Coolant must not get in where the power connector's elbow stands on a motor's rear casting. I need the seal for that joint.

The casting's pad is the datum. It has a round recess, 41.5 mm across and 0.8 mm deep, with a 35 mm opening for the leads in its middle. The elbow's foot is flat and has the same 35 mm opening. Four M3 screws on a 35 mm square pull the foot down until metal meets metal, which also earths the elbow. The joint must meet IP67, stand warm oil and coolant, and seal again after the elbow has been taken off. Plan for 3,000 a year.

The screws lie 24.7 mm from the middle, outside the recess, so a plain ring seals the opening and needs no holes. It is die-cut from FKM sheet, which stands oil and heat.

The metal faces set the squeeze. A 1 mm sheet in a 0.8 mm recess is pressed by a fifth, however hard the screws are tightened, so it isn't crushed and can seal again.

The outside is 41.3 mm, to drop into the recess. The inside is 36 mm, half a millimetre back from the opening all round. Rubber keeps its volume: the ring's 322 mm³ has about 312 mm³ of room between recess and opening, so it spreads inward and stands roughly 0.1 mm into the opening, where it harms nothing.

CAD program (FreeCAD, mm):

```python
"""Power gasket, at its free thickness; z = 0 is its underside, on the recess floor, 0.8 below the pad's face."""

import FreeCAD as App
import Part
from FreeCAD import Vector

GASKET = 1
POWER = dict(well=35, gasket=41.5)
elbow = POWER

outer = Part.makeCylinder(elbow["gasket"] / 2 - 0.1, GASKET)
inner = Part.makeCylinder(elbow["well"] / 2 + 0.5, GASKET)
gasket = outer.cut(inner)

result = gasket
Part.show(result)
```
